- Closes the oil tank in the top of a press block and carries its filler.
- Datum: the filler's axis; x to the right, y to the rear.
- Tank opening: 38 wide about x = 0, from y = -10 to 63.5, corners R10. An O-ring lies in the block, in a groove whose outer edge is 3.8 outside the opening.
- Threads in the block: M4 at x = ±24.5, y = -10 and 89.
- A gauge post stands at y = 80 on a spacer 20 across. A nut on it starts 17 above the block. The cover must come off with the gauge in place.
- The filler's bush, 15.9 across in the cover, is brazed in from below; its collar, 19 across, reaches 10 below.
- A column's side reaches to x = -31; the block slopes away in front of y = -16.
- No pressure; oil, wiped electrolyte. 300 a year.

The gauge stays, so the cover has to slide out from under it. A notch 20.5 wide, open to the rear, passes round the 20 mm spacer. With the filler screw out, the cover lifts 12 mm, which brings the bush out of the tank and still clears the nut, and then moves forward.

The notch ends at y = 69.75. The O-ring's groove ends at 67.3, so 2.45 mm of flat metal remains between them.

The plate is 60 x 110 mm, just short of the column and the slope. Countersunk M4 screws leave the top smooth for wiping. Their 9 mm countersinks go 2.25 deep, so I take sheet of 3.04, which leaves a land below.

A flat outline with holes and a notch suits laser cutting, with no tool to pay for at 300 a year. Only the countersinks are cut afterwards. 304 withstands the electrolyte, brazes well and needs no coating; tumbling takes off the burr.

CAD program (OpenSCAD, mm):

```openscad
// Tank cover. Origin: middle of the plate's underside; the filler's axis is at y = -39.5.
// INLET_Y, GAUGE_Y, COVER_FRONT and COVER_BACK count from the axis of the press's ram, 42 behind the filler's.

$fn = 96;

eps = 0.01;

LOOSE = 0.5;  // between faces that must not touch
INLET_Y = -42;
COVER_W = 60;
COVER_FRONT = -57.5;
COVER_BACK = 52.5;
COVER_CORNER = 2.5;
COVER_T = 3.04;  // the stock sheet next to 3
COVER_SCREW_CLEARANCE = 4.5;  // M4
COVER_SINK_D = 9;
COVER_MARGIN = 5.5;
COVER_Y = (COVER_FRONT + COVER_BACK) / 2;
COVER_L = COVER_BACK - COVER_FRONT;
FILLER_BUSH_D = 16;
GAUGE_Y = 38;
POST_WASHER_D = 20;
COVER_NOTCH = POST_WASHER_D + LOOSE;

module cover_plan() {
    hull() {
        square([COVER_W - 2 * COVER_CORNER, COVER_L], center = true);
        square([COVER_W, COVER_L - 2 * COVER_CORNER], center = true);
    }
}

// 90 degree countersunk hole, its top at z = 0
module countersunk_hole(d, sink_d, depth) {
    sink = (sink_d - d) / 2;
    translate([0, 0, -depth - eps])
        cylinder(d = d, h = depth + 2 * eps);
    translate([0, 0, -sink])
        cylinder(r1 = d / 2, r2 = sink_d / 2 + eps, h = sink + eps);
}

module cover() {
    difference() {
        linear_extrude(COVER_T)
            difference() {
                cover_plan();

                // notch for the gauge post, open to the rear
                hull()
                    for (s = [-1, 1])
                        translate([0, COVER_L / 2 + s * (COVER_BACK - GAUGE_Y)])
                            circle(d = COVER_NOTCH);

                translate([0, INLET_Y - COVER_Y])
                    circle(d = FILLER_BUSH_D);
            }

        for (sx = [-1, 1], sy = [-1, 1])
            translate([sx * (COVER_W / 2 - COVER_MARGIN), sy * (COVER_L / 2 - COVER_MARGIN), COVER_T])
                countersunk_hole(COVER_SCREW_CLEARANCE, COVER_SINK_D, COVER_T);
    }
}

cover();
```
